In a wafer dryer the lower chamber's drain box must empty into a fixed PVC drain stack, yet the whole chamber unit has to slide off forward for service. The link runs level from the solvent-cement socket of a tee for 1-1/4 inch Schedule 40 pipe (42.2 mm outside) to a rubber grommet in the box's rear face, 130.9 mm in front of the socket's stop; the grommet's funnel narrows from 50 mm at its mouth to a lip 41.4 mm in bore, which lies 10 mm inside that face, and the box may arrive up to 2.4 mm off line. It passes at most 8.5 l/min of used rinse water together with 170 l/min of nitrogen that entered the chamber at up to 90 °C, practically without pressure, and 150 are needed a year.

One end stays and the other must let go, so the link is a plain pipe: cemented into the tee, and only pushed into the grommet. Schedule 40 PVC fits the socket and bonds to it, but bears only about 60 °C: to be tested with hot gas. The water has already left the wafers, so its purity no longer matters.

The pipe is sawn to 148.9 mm, which is the 130.9 mm to the box and 18 mm inside it.

The free end is tapered on a lathe, from 42.2 to 39.2 mm over 4 mm. A square end would be 0.8 mm wider than the lip and would catch on it as the unit is pushed home. With the box 2.4 mm off line, even the tapered end reaches 39.2 / 2 + 2.4 - 41.4 / 2 = 1.3 mm past the lip's edge on one side; there the grommet's funnel takes it in, and the rubber gives way to the pipe. Behind the taper, 4 mm of full diameter still lies beyond the lip, so the lip seals on the round pipe.

The bore of 35 mm is ample. Even 170 l/min of gas moves at only 0.00283 m³/s / 0.00096 m² = 2.9 m/s.

The model, in CadQuery:

```python
"""Lower branch pipe, stood on end: z = 0 is the tapered end in the grommet, and z runs toward the tee."""

import math

import cadquery as cq

DEPTH = 692
TILT = 10  # lean of the front
SKIN_T = 10
TUBE = 25
REAR_Y = DEPTH - SKIN_T - TUBE / 2
AXIS_UP = 334
BOX_AT = (35, 380)
BOX_W = 90
PIPE_D = 42.2
PIPE_BORE = 35
TEE_STOP = 22
BRANCH_IN = 18
BRANCH_LEAD = (1.5, 4)
BRANCH_Y = BOX_AT[1] + BOX_W / 2 - BRANCH_IN
STACK_Y = REAR_Y - TUBE / 2 - PIPE_D / 2
DECK_Y = AXIS_UP * math.sin(math.radians(TILT))

r, (lead_depth, lead_length) = PIPE_D / 2, BRANCH_LEAD
length = STACK_Y - TEE_STOP - DECK_Y - BRANCH_Y

result = (
    cq.Workplane("XZ")
    .polyline([
        (PIPE_BORE / 2, 0),
        (r - lead_depth, 0),
        (r, lead_length),
        (r, length),
        (PIPE_BORE / 2, length),
    ])
    .close()
    .revolve(360, (0, 0, 0), (0, 1, 0))
)
```
